This end shield closes a fan-cooled motor, carries the rotor's rear bearing and is the fixed friction face of the brake. z = 0 is the frame's end face, positive to the rear.

- Frame: bore 110 H7, tube 120 outside, fins to 137. Cooling air runs along the fins and must get past.
- Four M5 tie screws on radius 64, at 45° and every 90° on. Heads at z = 11.
- Bearing 40 x 12, free to slide, from z = -8; a wave washer behind it needs 2 mm.
- Winding ends at z = -10, between diameters 66.5 and 101.
- Brake face at z = 15, rubbed between diameters 56 and 80; up to 3.3 Nm. Three M5 screws on radius 47.5, at 90°, 210° and 330°, bring in as much again.
- A dust band grips a rim of 114 from z = 11 to 15.
- A cowl, inside radius 70.2, is held by four radial M4 screws at 70°, 110°, 250° and 290°, z = 5.5.
- Shaft and seal-free hub pass through; 30 mm across.

10,000 a year.

One casting has to be bearing seat, spigot and friction face, and these must run true to each other. Iron suits a rubbed face. I sand-cast it and turn the spigot and the bearing seat in one chucking.

The face plate is 9 mm thick between hub and rim. Further out a ring runs forward into the 110 mm spigot, which makes 21 mm of iron where the three brake screws need just over 14 mm of hole. The spigot stops at z = -6, 4 mm short of the winding. The bearing bore is 16 mm deep: 12 for the bearing, 2 for the washer and 2 in front.

A full flange would shut off the air. Instead, eight lugs 11 mm thick reach out to radius 70: four 13 mm wide for the tie screws and four 9 mm wide for the cowl. Together they cover 88 of about 408 mm of circumference, or 22%.

CAD program (CadQuery, mm):

```python
"""Brake shield."""

from math import cos, radians, sin, tan
import cadquery as cq


def polar(r, angle):
    return r * cos(radians(angle)), r * sin(radians(angle))


def ring_of(r, angles):
    return [polar(r, a) for a in angles]


PITCH = {4: 0.7, 5: 0.8, 6: 1, 8: 1.25, 12: 1.75}
TAP_DEPTH = {4: 9.5, 5: 11.5, 6: 11, 8: 15, 12: 28}
SPIGOT_D = 110
SPIGOT = 6
FRAME_Y = 220
FRAME_L = 120
REAR_Y, LUG, LUG_R, REAR_SEAT = FRAME_Y + FRAME_L, 11, 70, 332
TIE_ANGLES, COWL_SCREWS, TIE_LUG, COWL_LUG = range(45, 360, 90), (70, 110, 250, 290), 13, 9  # narrow lugs, behind tie screws and fins, leave the air its way
TIES = ring_of(64, TIE_ANGLES)
BRAKE_Y = 355
BRAKE_D = 114
BRAKE_BORE = 35
STUD_R = 47.5
STUDS = ring_of(STUD_R, (90, 210, 330))


def turned(profile):
    """A body of revolution about z from corners (r, z)."""
    return cq.Workplane("XZ").polyline(profile).close().revolve(360, (0, 0, 0), (0, 1, 0))


def tapped(d):
    """A blind tapped hole down from z = 0, drilled two pitches deeper than its thread."""
    core, depth, end = round(d - PITCH[d] + 0.01, 1) / 2, TAP_DEPTH[d], TAP_DEPTH[d] + 2 * PITCH[d]
    return turned([(0, 0), (d / 2, 0), (d / 2, -depth), (core, -depth), (core, -end), (0, -end - 0.6 * core)])


def brake_shield_casting():
    """z = 0 is the seat on the frame."""
    shield = turned([
        (17.5, -12), (26, -12), (27, 6), (41, 6), (42, -8), (57, -8), (57.5, -2), (60.5, -2),
        (61, 12), (60.5, 17), (15, 17), (14.2, 12), (14.6, 4), (17, 4),
    ])
    # the floor of the groove between hub and spigot
    shield = shield.edges("%CIRCLE").filter(lambda e: abs(e.Center().z - 6) < 0.01).fillet(3)

    draft = (LUG + 3) * tan(radians(2))
    for angles, width in ((TIE_ANGLES, TIE_LUG), (COWL_SCREWS, COWL_LUG)):
        lug = (
            cq.Workplane("YZ", origin=(52, 0, 0))
            .polyline([
                (-width / 2, LUG + 1),
                (-width / 2 + draft, -2),
                (width / 2 - draft, -2),
                (width / 2, LUG + 1),
            ])
            .close()
            .extrude(20)
        )
        for a in angles:
            shield = shield.union(lug.rotate((0, 0, 0), (0, 0, 1), a))
    return shield


face, seat = BRAKE_Y - REAR_Y, REAR_SEAT - REAR_Y
spigot_r = SPIGOT_D / 2

# the turned faces: hub, spigot with its lead-in, lugs and brake seat
machined = turned([
    (20, seat - 2),
    (35, seat - 2),
    (35, -SPIGOT),
    (spigot_r - 0.5, -SPIGOT),
    (spigot_r, -SPIGOT + 0.5),
    (spigot_r, 0),
    (LUG_R, 0),
    (LUG_R, LUG),
    (BRAKE_D / 2, LUG),
    (BRAKE_D / 2, face),
    (BRAKE_BORE / 2, face),
    (BRAKE_BORE / 2, seat + 14),
    (20, seat + 14),  # bearing 6203, free to slide, and its wave washer
])
shield = brake_shield_casting().intersect(machined)

shield = (
    shield.copyWorkplane(cq.Workplane("XY", origin=(0, 0, face)))
    .pushPoints(TIES)
    .hole(2 * 2.75)
)

for x, y in STUDS:
    shield = shield.cut(tapped(5).translate((x, y, face)))

cowl_hole = tapped(4).rotate((0, 0, 0), (0, 1, 0), 90).translate((LUG_R, 0, LUG / 2))
for a in COWL_SCREWS:
    shield = shield.cut(cowl_hole.rotate((0, 0, 0), (0, 0, 1), a))

result = shield
```
